Each cylinder of a drone's rear engine gets cooling air from its own inlet under the nose. Design the starboard inlet's duct, from the belly opening to the hose. x is from the centre line (starboard negative), y aft of the wing's leading edge, z above the chord plane.

- A hose of 60 mm bore starts behind a 4 mm bulkhead whose front face is at y -190. The hose's axis is at x -70, z -118, and the bulkhead has a 67 mm wide opening there, which runs down to the belly.
- The belly's inner face at x -60 falls from about z -85 at y -430 to z -150 at y -250. The opening in it is cut to suit the duct.
- Room: x -20 to -125, below z -75. The nose leg and a servo lead pass beyond. A 6 mm bulkhead with its front face at y -347 crosses this room; its notch is cut to suit the duct and is open towards the belly.
- Rain and grit must not collect or be led into the hose.
- No air may leak into the body.
- 50 a year.

The duct has to turn a slanted hole in a curved belly into a round hose end. Printing in PA12 makes that in one piece, with no tool for 50 a year.

The mouth runs straight aft between x -29 and -112, with its top at z -86. Its frontal area is about 4,700 mm², against 2,550 mm² in the 57 mm bore of the spigot, so the hose end and not the open mouth would limit the flow; the vanes described below hold it back too. The walls are 2.5 mm thick and trimmed to the belly's inner face, where they are glued. The flat back wall is glued to the bulkhead.

The 60 mm spigot passes through the bulkhead and stands 22 mm out behind it for the hose. Its entry is widened by 1.5 mm all round. The bore begins a few millimetres above the floor, so that on the ground what lies on the floor can leave at the opening. The floor's front edge is cut back by 7 mm, because it would otherwise taper to a feather. This leaves a groove up to 2 mm deep behind the opening's rim, where water and grit would collect: fill it flush with glue, through the open bore, when the duct is bonded in.

In flight an open duct would not keep rain and grit out of the hose. The bore lies straight behind the mouth and faces over half of its frontal area, so they would fly directly in. Seven upright zigzag vanes therefore stand across the mouth from y -291 to -251, and end half a millimetre above the belly's inner face. They are 1.2 mm thick and 12 mm apart, each with two legs 20 mm deep that step 12 mm sideways. They hide the bore from ahead, drop what they catch through the opening, and leave about 2,600 mm² free at their front end, where the mouth is lowest, barely more than the bore, and the three turns between them cost pressure besides. Legs 12 mm deep at 45° would leave only about 2,300 mm². Fine dust and spray will still pass, and so will some of what comes up from below, even at a few degrees, because the opening runs on a little behind the vanes. The engine's cooling has to be tried with the vanes in place.

The part in build123d (millimetres):

```python
"""Starboard duct."""

import functools
import math
from build123d import *

ROOT_SECTION = (0, 470, 44, 24, 0.5, 0.32, 0.26, 1)
BODY_ROWS = [  # at even steps from the centre line to the wing root
    (-540, 800, 145, 193, 0.85, 0.39, 0.50, 1.8),
    (-523, 782, 138, 192, 0.85, 0.39, 0.50, 1.8),
    (-476, 714, 119, 186, 0.84, 0.39, 0.51, 1.8),
    (-392, 594, 93, 168, 0.80, 0.39, 0.52, 1.7),
    (-284, 510, 69, 135, 0.73, 0.39, 0.51, 1.5),
    (-168, 478, 54, 80, 0.63, 0.37, 0.46, 1.2),
    (-54, 471, 47, 38, 0.54, 0.34, 0.34, 1.05),
    ROOT_SECTION]
NOSE_Y = BODY_ROWS[0][0]
BODY_HALF = 420
SECTION_POINTS, SECTION_PITCH = 22, 15
EDGE = 0.8  # half the thickness of a trailing edge
BODY_WALL = 1.6
BOND = 0.15
FIT = 0.05
INLET = [(29, -161, 12), (112, -143, 12), (112, -86, 42), (29, -86, 38)]  # corners of the port inlet: x, z, radius
DUCT_WALL, DUCT_LIP = 2.5, 7
VANES = (7, 12, 20, 1.2, -251)  # number, pitch and sideways step, depth of a leg, thickness, back
AIR_D = 60
AIR_SPIGOT = 22
AIR_FROM = (70, -118)
PLY = 4
BAY_FRAME = (-190, PLY)
KEEL_X = 125


@functools.cache
def body_slopes():
    """Spanwise slopes of a fair curve through BODY_ROWS, level at the centre line and at the wing root."""
    slopes = [[0.0] * len(BODY_ROWS[0]) for _ in BODY_ROWS]
    for _ in range(40):
        for k in range(1, len(BODY_ROWS) - 1):
            slopes[k] = [(3 * (b - a) - p - q) / 4 for a, b, p, q in zip(BODY_ROWS[k - 1], BODY_ROWS[k + 1], slopes[k - 1], slopes[k + 1])]
    return slopes


@functools.cache
def centre(x):
    """The blended body, and beyond it the parallel wing stubs."""
    k, t = divmod(min(abs(x), BODY_HALF - 1e-9) / BODY_HALF * (len(BODY_ROWS) - 1), 1)
    k, slopes = int(k), body_slopes()
    return tuple((1 + 2 * t) * (1 - t) ** 2 * a + t * (1 - t) ** 2 * p + t * t * (3 - 2 * t) * b + t * t * (t - 1) * q
                 for a, b, p, q in zip(BODY_ROWS[k], BODY_ROWS[k + 1], slopes[k], slopes[k + 1]))


def outer_point(surface, x, u, side):
    """(y, height) at the fraction u of the chord; side is 1 above the chord plane and -1 below."""
    front, back, high, deep, nose, crest_up, crest_down, full = surface(x)
    size, crest, full = (high, crest_up, 1) if side > 0 else (deep, crest_down, full)
    g = (u / crest) ** nose * (1 - u) / (1 - crest) * math.exp((1 / (1 - crest) - nose / crest) * (u - crest))
    return front + (back - front) * u, (size - EDGE * crest) * g * full / (1 + g * (full - 1)) + EDGE * u


def point(surface, x, s, side, inset):
    """The same, inset square to the surface; s runs from 0 to 1 and crowds the points at the nose."""
    u = max(s * s, 1e-9)
    y, z = outer_point(surface, x, u, side)
    y1, z1 = outer_point(surface, x, u * 0.9999, side)
    y2, z2 = outer_point(surface, x + 0.01, u, side)
    run = math.hypot(y - y1, z - z1)
    ny, nz = (z1 - z) / run, (y - y1) / run
    inset *= math.hypot(1, ((y2 - y) * ny + (z2 - z) * nz) / 0.01)
    return y - ny * inset, z - nz * inset


def solve(beyond, low, high):
    """Where between low and high the test turns true."""
    for _ in range(28):
        middle = (low + high) / 2
        low, high = (low, middle) if beyond(middle) else (middle, high)
    return high


@functools.cache
def reach(surface, x, side, inset):
    """The values of s between which the inset face stands clear of the chord plane."""
    if inset <= 0:
        return 0, 1
    return solve(lambda s: point(surface, x, s, side, inset)[1] > 0, 0, 0.5), solve(lambda s: point(surface, x, s, side, inset)[1] < 0, 0.5, 1)


def level(surface, x, y, side, inset=0.0):
    """z of the face at x, y."""
    s = solve(lambda s: point(surface, x, s, side, inset)[0] > y, *reach(surface, x, side, inset))
    return side * (point(surface, x, s, side, inset)[1] + BOND / 2)


def contour(surface, x, side, inset):
    """Points of half a section, from the nose back."""
    first, last = reach(surface, x, side, inset)
    points = [point(surface, x, first + (last - first) * k / SECTION_POINTS, side, inset) for k in range(SECTION_POINTS + 1)]
    points[0] = (points[0][0], 0)
    if inset > 0:
        points[-1] = (points[-1][0], 0)
    else:  # a face outside the skin also clears its trailing edge
        points[-1] = (points[-1][0] - 2 * inset * math.hypot(1, surface(x + 0.5)[1] - surface(x - 0.5)[1]), points[-1][1])
    return [Vector(x, y, side * (z + BOND / 2)) for y, z in points]


def ring(*runs):
    """A closed wire: a fair curve through each run of points, and straight lines between the runs."""
    edges = []
    for run, following in zip(runs, runs[1:] + runs[:1]):
        if len(run) > 1:
            edges.append(Edge.make_spline(run, parameters=list(range(len(run)))))
        edges.append(Edge.make_line(run[-1], following[0]))
    return Wire(edges)


def steps(a, b, count):
    return [a + (b - a) * k / count for k in range(count + 1)]


def stations(a, b):
    return steps(a, b, max(6, round(abs(b - a) / (SECTION_PITCH if min(abs(a), abs(b)) < BODY_HALF or a * b < 0 else 4 * SECTION_PITCH))))


@functools.cache
def envelope(surface, a, b, inset=0.0):
    """All that lies inside the face, from x = a to b."""
    return Solid.make_loft([ring(contour(surface, x, 1, inset), contour(surface, x, -1, inset)[::-1]) for x in stations(a, b)])


def place(origin, z, x=None):
    return (Plane(origin, x_dir=x, z_dir=z) if x else Plane(origin, z_dir=z)).location


def rounded(corners):
    """A face through corners (u, v, radius)."""
    with BuildSketch(mode=Mode.PRIVATE) as outline:
        with BuildLine():
            Polyline([c[:2] for c in corners], close=True)
        make_face()
        for u, v, radius in corners:
            if radius:
                fillet(outline.vertices().sort_by_distance((u, v, 0))[0], radius)
    return outline.face()


def turned(outline):
    """A solid about z from (diameter, z) corners."""
    return Solid.revolve(Face(Wire.make_polygon([(d / 2, 0, z) for d, z in outline])), 360, Axis.Z)


@functools.cache
def inlet_outline(hand):
    """Where the duct breaks through the belly, in plan."""
    mouth = rounded(INLET).outer_wire().positions(steps(0, 1, 120)[:-1])
    plan = Wire.make_polygon([(hand * p.X, solve(lambda y: level(centre, p.X, y, -1, BODY_WALL) < p.Y, NOSE_Y, 0)) for p in mouth])
    return Face(Wire([Edge.make_spline(plan.positions(steps(0, 1, 30)[:-1]), periodic=True)]))


def inlet_vanes():
    """Upright zigzags that hide the bore from ahead; they are rooted in the duct's walls and end just above the belly."""
    count, pitch, leg, thick, back = VANES
    half = thick / 2 * math.hypot(1, pitch / leg)  # measured across the duct
    with BuildPart(mode=Mode.PRIVATE) as room:
        with BuildSketch(Plane.XZ.offset(-BAY_FRAME[0])):
            add(rounded(INLET))
            offset(amount=1)
        extrude(amount=BAY_FRAME[0] - NOSE_Y)
        add(envelope(centre, 0, KEEL_X + 10, BODY_WALL + 0.5), mode=Mode.INTERSECT)
    inside, bends, vanes = room.part.solid(), [(0, back), (pitch, back - leg), (0, back - 2 * leg)], []
    for k in range(count):
        x = INLET[0][0] + k * pitch
        plan = [(x + u - half, y, -200) for u, y in bends] + [(x + u + half, y, -200) for u, y in bends[::-1]]
        vanes.append(inside & Solid.extrude(Face(Wire.make_polygon(plan)), (0, 0, 200)))
    return vanes


def make_port_duct():
    """Its back wall carries the spigot of the air hose; on the ground, water on its floor can run out at the opening once the groove before the floor is filled."""
    mouth = Plane.XZ.offset(DUCT_WALL - BAY_FRAME[0]) * rounded(INLET)
    spigot = place((AIR_FROM[0], BAY_FRAME[0], AIR_FROM[1]), (0, 1, 0))
    with BuildPart() as duct:
        with BuildSketch(Plane.XZ.offset(-BAY_FRAME[0])):
            add(rounded(INLET))
            offset(amount=DUCT_WALL)
        extrude(amount=BAY_FRAME[0] - NOSE_Y)
        add(envelope(centre, 0, KEEL_X + 10, BODY_WALL + FIT), mode=Mode.INTERSECT)
        extrude(mouth, BAY_FRAME[0] - NOSE_Y, dir=(0, -1, 0), mode=Mode.SUBTRACT)
        extrude(Pos(0, DUCT_LIP, INLET[1][1] + 5) * inlet_outline(1), 40, dir=(0, 0, -1), mode=Mode.SUBTRACT)  # blunts the floor's feather edge
        add(inlet_vanes())
        add(spigot * turned([(0, -1), (AIR_D, -1), (AIR_D, PLY + AIR_SPIGOT - 1), (AIR_D - 1, PLY + AIR_SPIGOT), (0, PLY + AIR_SPIGOT)]))
        add(spigot * bore(AIR_D - 3, -DUCT_WALL - 0.5, PLY + AIR_SPIGOT, 2), mode=Mode.SUBTRACT)
    return duct.part


def bore(d, z0, z1, lead=0.0):
    """A plain bore, with a lead-in at z0."""
    way = math.copysign(lead, z1 - z0)
    return turned([(0, z0), *([(d + 2 * lead, z0)] if lead else []), (d, z0 + way), (d, z1), (0, z1)])


part = make_port_duct()

with BuildPart() as other:
    add(mirror(part, about=Plane.YZ, mode=Mode.PRIVATE))

result = other.part
```
